- One of two legs of a floor lamp, from a ring on the floor to a collar round a sliding stem.
- Positions are from the stem's axis and the floor.
- Foot: stands against the outside of the ring, which is 290 mm across and 30 mm high, with a 6 mm rivet 15 mm up.
- Collar: 295 to 333 mm up. Its inner wall is 19.2 mm from the axis and it is 35.4 mm wide inside.
- The stem's flat face is 10 mm from the axis and must not be touched by the leg.
- The leg carries an M6 x 8 nylon set screw, 314 mm up, whose point stands 10.2 mm from the axis and sets the stem's play.
- Load: a hand on the lamp's side table turns the collar with 29 N m. This leg takes about half of that, 15 N m, down to the ring.
- The end above the collar is free and in view, and should look like smith's work.
- Indoors; 100 a year.

The leg has to step inward by 133 mm between ring and collar and finish upright at both. One 20 x 7 mm flat bar of S355 does this, bent on formers in tangent arcs.

The foot stays straight for 34 mm, so it lies against the ring's whole height. It then bends at R20, runs straight, and comes upright again through a long R265. R20 on the centre line leaves 16.5 mm inside, over twice the bar's thickness.

In the collar, 7 mm of thickness leaves 2.2 mm to the stem and gives the M6 screw, which starts 2 mm outside the leg's inner face, six turns of thread. That hole weakens the bar where the collar loads it: 15,000/114 mm³ = 132 MPa at most, well within the steel's 355 MPa.

Above the collar the bar curls away from the stem, R70 and then R25. Its last 12 mm are ground down to about 3 mm at the tip.

The part in OpenSCAD (millimetres):

```openscad
// Short leg.

$fn = 96;
ARC_STEPS = 48; // in each bend of the leg

STEM = 20;
PLAY = 0.2; // a side, in the guide, set by the guide screws
LOWER_Z = 314;
PAD_T = 2;
GUIDE_D = 6;
GUIDE_AT = STEM / 2 + PLAY;
RIVET_HOLE = 6.2;
HOOP_D = 290;
HOOP_H = 30;
LEG_W = 20;
LEG_T = 7;
ANKLE_R = 20;
SPLAY = 41;
SPLAY_R = 265;
WAIST_FROM = 293; // the legs are straight in the collar
WAIST_TO = 337;
CURL_TIP = 12; // the end of the curl is thinned
CURL_BEVEL = 18;
CURL = [[70, 25], [25, 43], CURL_TIP];
FOOT_X = HOOP_D / 2 + LEG_T / 2;
WAIST_X = GUIDE_AT + PAD_T + LEG_T / 2;

// From the floor to the top of the collar.
// A move is a straight length or a bend, as [radius, turn].
function leg_moves() =
    let (
        slant = (FOOT_X - WAIST_X - (ANKLE_R + SPLAY_R) * (1 - cos(SPLAY))) / sin(SPLAY),
        foot = WAIST_FROM - (ANKLE_R + SPLAY_R) * sin(SPLAY) - slant * cos(SPLAY)
    )
    [foot, [ANKLE_R, -SPLAY], slant, [SPLAY_R, SPLAY], WAIST_TO - WAIST_FROM];

// The station reached after a part of a move, as [x, z, heading].
function along(station, move, part = 1) =
    let (
        turn = is_list(move) ? move[1] * part : 0,
        step = is_list(move) ? 2 * move[0] * sin(abs(turn) / 2) : move * part,
        way = station[2] + turn / 2
    )
    [station[0] + step * cos(way), station[1] + step * sin(way), station[2] + turn];

// The stations from the start to the end of the last move.
function centre_line(start, moves, i = 0) =
    i == len(moves) ? [start] :
    let (steps = is_list(moves[i]) ? ARC_STEPS : 1)
    concat(
        [for (k = [0 : steps - 1]) along(start, moves[i], k / steps)],
        centre_line(along(start, moves[i]), moves, i + 1)
    );

// The point at a distance to the left of the centre line.
function beside(station, distance) =
    [station[0] - distance * sin(station[2]), station[1] + distance * cos(station[2])];

module leg(moves) {
    line = centre_line([-FOOT_X, 0, 90], moves);
    last = len(line) - 1;
    inner = [for (station = line) beside(station, LEG_T / 2)];
    // the bevel thins the tip from its upper face
    tip = beside(line[last], CURL_TIP * tan(CURL_BEVEL) - LEG_T / 2);
    outer = [for (i = [last - 1 : -1 : 0]) beside(line[i], -LEG_T / 2)];

    rotate([90, 0, 0])
        linear_extrude(LEG_W, center = true)
            polygon(concat(inner, [tip], outer));
}

module rivet_hole() {
    translate([0, 0, HOOP_H / 2])
        rotate([0, -90, 0])
            cylinder(d = RIVET_HOLE, h = HOOP_D);
}

module guide_hole() {
    translate([0, 0, LOWER_Z])
        rotate([0, -90, 0])
            cylinder(d = GUIDE_D, h = HOOP_D);
}

difference() {
    leg(concat(leg_moves(), CURL));
    rivet_hole();
    guide_hole();
}
```
